- Front cover of a tilting camera barrel; it holds the window and is in full view of the user.
- Datum: tilt axis x, x = 0 in the craft's middle, lens toward -y.
- It meets a rear half shell on the plane y = 0. Common outside: radius 8.0, x ±11.1. Fixed cheeks stand at x ±11.5.
- Inside, it is glued to two flanges of radius 6.9, at x -7.2 to -6.1 and 9.8 to 11.1. A motor 13 across turns with it, outside the first. The second is cut back to radius 5.0 over 165° toward the lens; in that gap stands a fixed stop pin, 1.5 across, at radius 6.0 and from x 9.8 outward.
- Window: glass 10.8 x 10 x 0.5, corners 1.2, centred at x 0.9.
- Lens: 5.8 across, front at y -6.1, view 90° over the diagonal.
- It turns 145°. The ground is 9.2 from the axis, a bridge 9.1.
- Dry weather; 300,000 a year.

The window has to lie just ahead of the lens, at y = -6.9, while the barrel's own surface reaches -8.0. So the flanks beside it are scooped down to the window, opening at 30°. Seen from the lens, their highest edge is about 74° off the axis, well outside the 45° half view.

The flat frame round the glass is 12 x 11.2. Its upper and lower edges pass 8.9 from the axis, which clears the ground by 0.3 and the bridge by 0.2. The underside slopes back into the barrel.

The glass lies flush in a 0.5 seat of 10.9 x 10.1. Behind it is a 1.0 wall with a 6.0 hole for the lens.

The bore clears the stop pin by 0.25. The first flange offers glue all round the half shell, but the second only 0.9 of rim at each side, so the seam with the rear half must be glued too.

PC-ABS suits the visible surface and the glue. The part is injection moulded, with the core forming the 7.0 radius bore and the flat behind the window. The walls are 1.0, but about 0.8 between the scoops and the bore and up to 1.5 round the frame, and the ends have draft.

The part in CadQuery (millimetres):

```python
"""Barrel front."""

from math import radians, tan
import cadquery as cq

DRAFT = 0.6
WALL = 1.0
GAP = 0.1
BARREL_R, BARREL_HALF = 8.0, 11.1
BARREL_BORE = BARREL_R - WALL
LENS_X, GLASS_SIZE, GLASS_T, LENS_HOLE = 0.9, (10.8, 10.0), 0.5, 6.0
HOOD_SIZE, HOOD_R, HOOD_Y, HOOD_DEPTH = (12.0, 11.2), 1.8, -6.9, 3.5
HOOD_FLARE, CHIN_FLARE, SCOOP_FLARE = 4, 23, 30  # of the hood's top and sides, of its underside, and of the barrel's flanks beside the window


def rod(r):
    return cq.Workplane("YZ", origin=(-BARREL_HALF, 0, 0)).circle(r).extrude(2 * BARREL_HALF)


def half_barrel(way):
    """The solid half of the barrel that lies toward way along y, with draft on its ends."""
    half = cq.Workplane("XZ").rect(2 * BARREL_HALF, 3 * BARREL_R).extrude(-way * (BARREL_R + 1), taper=DRAFT)
    return rod(BARREL_R).intersect(half)


def hood_section(depth):
    """The hood's outline at a depth behind its face; its underside runs out into the barrel."""
    (wide, high), grow, chin = HOOD_SIZE, depth * tan(radians(HOOD_FLARE)), depth * tan(radians(CHIN_FLARE))
    return (
        cq.Sketch()
        .push([(LENS_X, (grow - chin) / 2)])
        .rect(wide + 2 * grow, high + grow + chin)
        .reset()
        .vertices()
        .fillet(HOOD_R)
        .moved(cq.Location(cq.Vector(0, 0, -HOOD_Y - depth)))
    )


def barrel_room():
    """The front half's bore, with a flat behind the window."""
    flat = (
        cq.Workplane("XZ", origin=(LENS_X, HOOD_Y + GLASS_T + WALL, 0))
        .rect(HOOD_SIZE[0] + 2 * WALL, 2 * BARREL_R)
        .extrude(BARREL_R)
    )
    return rod(BARREL_BORE).cut(flat)


def make_barrel_front():
    """Half tube with a square window, whose face is sunk between two scooped flanks; only its upper and lower edges stand out of the barrel."""
    scoop = BARREL_R + GAP + HOOD_Y
    inner = HOOD_SIZE[0] / 2
    outer = inner + scoop * tan(radians(SCOOP_FLARE))
    flanks = (
        cq.Workplane("XY", origin=(LENS_X, HOOD_Y, -BARREL_R))
        .polyline([(-inner, 0), (-outer, -scoop), (outer, -scoop), (inner, 0)])
        .close()
        .extrude(2 * BARREL_R)
    )
    hood = cq.Workplane("XZ").placeSketch(hood_section(HOOD_DEPTH), hood_section(0)).loft()
    glass = (
        cq.Workplane("XZ", origin=(LENS_X, HOOD_Y + GLASS_T, 0))
        .rect(GLASS_SIZE[0] + GAP, GLASS_SIZE[1] + GAP)
        .extrude(GLASS_T)
        .edges("|Y")
        .fillet(1.25)
    )
    lens = cq.Workplane("XZ", origin=(LENS_X, 0, 0)).circle(LENS_HOLE / 2).extrude(-HOOD_Y)
    return half_barrel(-1).cut(flanks).union(hood).cut(barrel_room()).cut(glass).cut(lens)


result = make_barrel_front()
```
